Water from a hose must not get past the lock of an enclosure door. Design the seal between the lock's plastic escutcheon and the painted steel door.

The lock's axis is the datum. The escutcheon's back has a barrel-shaped pocket, 28 mm wide and 47 mm high, centred 5 mm below the axis. Its sides are arcs of 99 mm radius, its ends arcs of 27 mm, and its corners are rounded to 4 mm. Only a ledge 1.5 mm wide round the pocket's edge presses on the seal, and it stops 1.6 mm from the door. A threaded shank, 22 mm across with upright flats 20 mm apart, passes through to a nut behind the door. The door's hole is 22.5 mm, with flats 20.2 mm apart.

The seal sees hosing down and cleaning agents. One per door, 20,000 a year.

Water and cleaning agents suggest EPDM. The seal is flat, so a steel-rule die cuts it from sheet.

The ledge stops 1.6 mm from the door. Sheet of 2 mm is therefore squeezed by 20% when the nut is tightened, and the escutcheon's rim limits the squeeze.

The outline follows the pocket with 0.1 mm of play all round. That leaves 1.4 mm of rubber under the ledge, which forms a closed sealing line outside the door's hole. Inside that line I keep the sheet whole, not a thin ring: it lies flat, is easy to handle, and the shank centres it.

The hole has the shank's own size and flats, 22 and 20 mm, so the seal cannot turn on it. The narrowest web, beside the flats, is 3.4 mm.

The model, in CadQuery:

```python
"""Lock gasket."""

import cadquery as cq

SHIELD_W = 30
SHIELD_H = 49
SHIELD_DROP = 5
SHIELD_SIDE_R, SHIELD_END_R, SHIELD_CORNER = 100, 28, 5
THREAD = 22
FLATS = 20
SHIELD_RIM = 1
SEAL_T = 2


def double_flat(d, flats, height):
    flat_bar = cq.Workplane("XY").rect(flats, d + 1).extrude(height)
    return cq.Workplane("XY").circle(d / 2).extrude(height).intersect(flat_bar)


def shield(height, inset=0):
    """The escutcheon's barrel-shaped outline."""
    body = cq.Workplane("XY").rect(SHIELD_W + 1, SHIELD_H + 1).extrude(height)
    for s in (-1, 1):
        side = (
            cq.Workplane("XY")
            .center(s * (SHIELD_SIDE_R - SHIELD_W / 2), 0)
            .circle(SHIELD_SIDE_R - inset)
            .extrude(height)
        )
        end = (
            cq.Workplane("XY")
            .center(0, s * (SHIELD_END_R - SHIELD_H / 2))
            .circle(SHIELD_END_R - inset)
            .extrude(height)
        )
        body = body.intersect(side).intersect(end)
    return (
        body.edges("|Z")
        .filter(lambda e: abs(e.Center().x) > 1 and abs(e.Center().y) > 1)
        .fillet(SHIELD_CORNER - inset)
        .translate((0, -SHIELD_DROP, 0))
    )


gasket = shield(SEAL_T, SHIELD_RIM + 0.1).cut(double_flat(THREAD, FLATS, SEAL_T))

result = gasket
```
